- Rests a 20 g pair of rimless sunglasses on the nose, and fits into a notch in the lens.
- Heights are from the lens's lowest edge, depths from its front face.
- Lens: 1.9 mm thick, front curved to 90 mm radius about an upright axis.
- Notch: crown radius 6.2 mm centred 19.4 mm up; legs flare 14.5° a side from upright. At 5 mm up, a square ledge juts 0.6 mm inward from each leg.
- Nose: about 10 mm wide at 16 mm up and 17 mm wide at 6 mm up; its sides open about 18° to the rear.
- Goes on from below by hand, without tools or rattle, and stays on in daily handling.
- Touches skin, sweat and sun cream.
- 50,000 a year.

Nylon (PA6) is springy enough to snap past the ledges, and one moulding can do the whole job. A channel straddles the lens edge. It is 2.0 mm wide, which leaves 0.05 mm beside each face of the lens, and its lips overlap the lens by about 1 mm.

The channel's floor flares 0.7° more than the notch. The leg ends are therefore 0.2 mm a side too wide and stay pressed outward, which stops rattle. The floor ends square at 5.2 mm up, just above the ledges that catch it.

The bare lens edge would be a narrow rest, so wings run back to about 6.5 mm behind the lens front. Their faces splay 18° to lie flat on the nose. The opening is about 10 mm wide at 16 mm up and nearly 17 mm at 6 mm up. Outer edges are rounded to 0.35 mm.

One slide from above forms the channel, and another from below frees its ends.

CAD program (FreeCAD, mm):

```python
"""Nose saddle."""

from math import cos, radians, sin, tan

import FreeCAD as App
import Part
from FreeCAD import Vector

LENS_R = 90
LENS_T, MIDDLE_T = 1.8, 1.9  # thickness of the lens towards its sides and over the nose: the taper offsets the power and prism of the wrap
BARB_Z = 5
BARB_PLAY = 0.2
SADDLE_ARCH = (7.3, 19.4, 14.5)
NOSE_ARCH = (4.7, 16, 18.5)
FOOT_Z, FOOT_W, FOOT_R = 3.1, 1.2, 0.6
ANKLE_Z, ANKLE_R = 5.5, 6
LIP_T, SADDLE_EDGE, SADDLE_DRAFT = 1, 0.35, 1.5
CHANNEL, LIP_PLAY = 1.1, 0.05  # depth over the edge of the lens, and room beside each lip
NOTCH_ARCH = (SADDLE_ARCH[0] - CHANNEL, *SADDLE_ARCH[1:])
LEG_SPRING = 0.7  # the legs are moulded so many degrees wider than the notch, and press on it
WING = [(3.6, 2), (6, 7), (6.5, 11), (3.6, 19), (2.9, 23), (2.8, 28)]  # (y, z) of the rear edge
WING_SPLAY = 18  # behind the lens the wings open to lie flat on the nose


def leg(arch, z):
    """The point at height z on the right leg of an arch."""
    return (apex(arch) - z) * tan(radians(arch[2])), z


def apex(arch):
    """The height where the legs of an arch would meet."""
    radius, centre, flare = arch
    return centre + radius / sin(radians(flare))


def both(points):
    """Points of the right half, followed by their mirror images on the way back."""
    return [*points, *[(-x, z) for x, z in reversed(points) if x]]


def rounded(corners, radii, y, inset=0):
    """A symmetric outline at depth y from the corners of its right half, each with its own radius, drawn in by inset."""
    points = [Vector(x, y, z) for x, z in both(corners)]
    radii = [*radii, *reversed(radii[1:-1])]
    arcs = []
    for i, (corner, radius) in enumerate(zip(points, radii)):
        before = (points[i - 1] - corner).normalize()
        after = (points[(i + 1) % len(points)] - corner).normalize()
        middle = (before + after).normalize()
        half = before.getAngle(after) / 2
        centre = corner + middle * (radius / sin(half))
        # outer corners get tighter as the outline shrinks, inner ones wider
        convex = after.cross(before).y > 0
        scale = (radius - inset if convex else radius + inset) / radius
        start = corner + before * (radius / tan(half))
        end = corner + after * (radius / tan(half))
        arcs.append([centre + (p - centre) * scale for p in (start, centre - middle * radius, end)])

    edges = []
    for arc, following in zip(arcs, arcs[1:] + arcs[:1]):
        edges.append(Part.Arc(*arc).toShape())
        edges.append(Part.LineSegment(arc[2], following[0]).toShape())
    return Part.Wire(edges)


def arch_outline(arch, z, y):
    """The room under an arch, down to height z, as an outline at depth y."""
    radius, centre, flare = arch
    foot = leg(arch, z)[0]
    side, shoulder = radius * cos(radians(flare)), centre + radius * sin(radians(flare))
    right, left = Vector(side, y, shoulder), Vector(-side, y, shoulder)
    right_foot, left_foot = Vector(foot, y, z), Vector(-foot, y, z)
    return Part.Wire([
        Part.LineSegment(right_foot, right).toShape(),
        Part.Arc(right, Vector(0, y, centre + radius), left).toShape(),
        Part.LineSegment(left, left_foot).toShape(),
        Part.LineSegment(left_foot, right_foot).toShape(),
    ])


def channel_floor():
    """The room within the floor of the saddle's channel, which ends square above the barbs."""
    arch = (*NOTCH_ARCH[:2], NOTCH_ARCH[2] + LEG_SPRING)
    return Part.Face(arch_outline(arch, BARB_Z + BARB_PLAY, -20)).extrude(Vector(0, 40, 0))


def drum(radius):
    """A solid cylinder about the axis of the lens."""
    return Part.makeCylinder(radius, 200, Vector(0, LENS_R, -100))


def make_nose_saddle():
    foot = leg(SADDLE_ARCH, FOOT_Z)
    corners = [(0, apex(SADDLE_ARCH)), foot, (foot[0] - FOOT_W, FOOT_Z), leg(NOSE_ARCH, ANKLE_Z), (0, apex(NOSE_ARCH))]
    radii = [SADDLE_ARCH[0], FOOT_R, FOOT_R, ANKLE_R, NOSE_ARCH[0]]
    front = rounded(corners, radii, -2 * LIP_T)
    back = rounded(corners, radii, -2 * LIP_T + 10, 10 * tan(radians(SADDLE_DRAFT)))
    saddle = Part.makeLoft([front, back], True, True)
    saddle = saddle.common(drum(LENS_R + LIP_T))

    rear = [Vector(-20, y, z) for y, z in WING]
    curve = Part.BSplineCurve()
    curve.interpolate(rear)
    sides = Part.makePolygon([
        rear[-1],
        Vector(-20, -2 * LIP_T, WING[-1][1]),
        Vector(-20, -2 * LIP_T, WING[0][1]),
        rear[0],
    ])
    wings = Part.Face(Part.Wire([curve.toShape(), *sides.Edges])).extrude(Vector(40, 0, 0))
    saddle = saddle.common(wings)

    # pad faces
    splayed = (NOSE_ARCH[0] + 10 * tan(radians(WING_SPLAY)), *NOSE_ARCH[1:])
    pads = Part.makeLoft([arch_outline(NOSE_ARCH, 0, LENS_T), arch_outline(splayed, 0, LENS_T + 10)], True, True)
    saddle = saddle.cut(pads)

    # front and back
    edges = []
    for face in saddle.Faces:
        if isinstance(face.Surface, (Part.Cylinder, Part.SurfaceOfExtrusion)):
            edges.extend(face.Edges)
    saddle = saddle.makeFillet(SADDLE_EDGE, edges)

    # channel for the lens
    channel = drum(LENS_R + LIP_PLAY).cut(drum(LENS_R - MIDDLE_T - LIP_PLAY)).cut(channel_floor())
    return saddle.cut(channel)


result = make_nose_saddle()
Part.show(result)
```
